The fixed core of a drone's rotor motor: it stands on the arm's deck, carries the stator outside and the shaft's bearings inside.

Heights are from the deck's top face.

- The deck is 5 mm thick, with a 50.5 mm centring hole and four holes for M6 screws on a 70 mm circle, at 45° to the arm. The screws come from below.
- The stator has a 56 mm bore and sits from 10 to 38 mm. Four M4 × 35 screws go down through it on a 70 mm circle, in line with and across the arm.
- Two 6004 bearings (20 × 42 × 12) stand at 0 to 12 and 29 to 41 mm. A washer under the lower inner ring pulls up with the lift.
- Lift 460 N; torque 35 N m at peak; up to 80 °C.
- 6,000 a year.

Everything here must be concentric: pilot, stator and two bearings. That calls for turning, from 6061-T6 bar in two chuckings. Aluminium also leads heat from the stator to the deck.

The shape is a flange 88 mm across and 10 mm thick with a sleeve above it. The flange takes both sets of screws from opposite faces, M6 and M4 alternating on the same circle. At 35 N m each M6 screw sees 35 / 0.035 / 4 = 250 N. A 50 mm pilot, 2 mm deep, centres it in the deck.

Between the bearings the bore narrows to 37 mm. The lower bearing goes in from below against this shoulder, so the lift presses it home.

The seats are 41.98 mm, 0.02 mm tight. Aluminium outgrows steel by about 0.02 mm on this diameter in 43 K, so the press fit lets go a little above 60 °C. Retaining compound holds the rings beyond that. Seats and threads are masked when it is anodised.

The part in CadQuery (millimetres):

```python
"""Motor base. Heights are from the arm's axis; the deck's top face, the brief's zero, is at 27."""

import math
import cadquery as cq

DECK_Z = 27
MOTOR_PCD = 70
MOTOR_PILOT = 50
RING_Z = (37, 73)
STATOR_BORE = 56
BEARING_D = 42
BEARING_W = 12
BEARING_Z = (27, 56)
BASE_D = 88
BASE_TOP = 68


def polar(r, angle):
    return r * math.cos(math.radians(angle)), r * math.sin(math.radians(angle))


MOTOR_HOLES = [polar(MOTOR_PCD / 2, 45 + 90 * k) for k in range(4)]
STATOR_HOLES = [polar(MOTOR_PCD / 2, 90 * k) for k in range(4)]
BEARING_SEAT = BEARING_D / 2 - 0.01  # N7, with bearings of C3 play; it grips to 60 C, and retaining compound holds the outer rings above that
BASE_OUTSIDE = [(MOTOR_PILOT / 2 - 0.5, DECK_Z - 2), (MOTOR_PILOT / 2, DECK_Z - 1.5), (MOTOR_PILOT / 2, DECK_Z), (BASE_D / 2 - 0.5, DECK_Z), (BASE_D / 2, DECK_Z + 0.5),
                (BASE_D / 2, RING_Z[0] - 0.5), (BASE_D / 2 - 0.5, RING_Z[0]), (STATOR_BORE / 2 - 0.03, RING_Z[0]), (STATOR_BORE / 2 - 0.03, BASE_TOP - 1), (STATOR_BORE / 2 - 1, BASE_TOP)]
BASE_INSIDE = [(BEARING_SEAT + 0.5, BASE_TOP), (BEARING_SEAT, BASE_TOP - 0.5), (BEARING_SEAT, BEARING_Z[1]), (18.5, BEARING_Z[1]), (18.5, BEARING_Z[0] + BEARING_W),
               (BEARING_SEAT, BEARING_Z[0] + BEARING_W), (BEARING_SEAT, DECK_Z - 1.5), (BEARING_SEAT + 0.5, DECK_Z - 2)]
profile = BASE_OUTSIDE + BASE_INSIDE

# a thread stands at its major diameter
result = (
    cq.Workplane("XZ")
    .polyline(profile)
    .close()
    .revolve(360, (0, 0, 0), (0, 1, 0))
    .copyWorkplane(cq.Workplane("XY", origin=(0, 0, RING_Z[0])))
    .pushPoints(MOTOR_HOLES)
    .hole(6)
    .pushPoints(STATOR_HOLES)
    .hole(4)
)
```
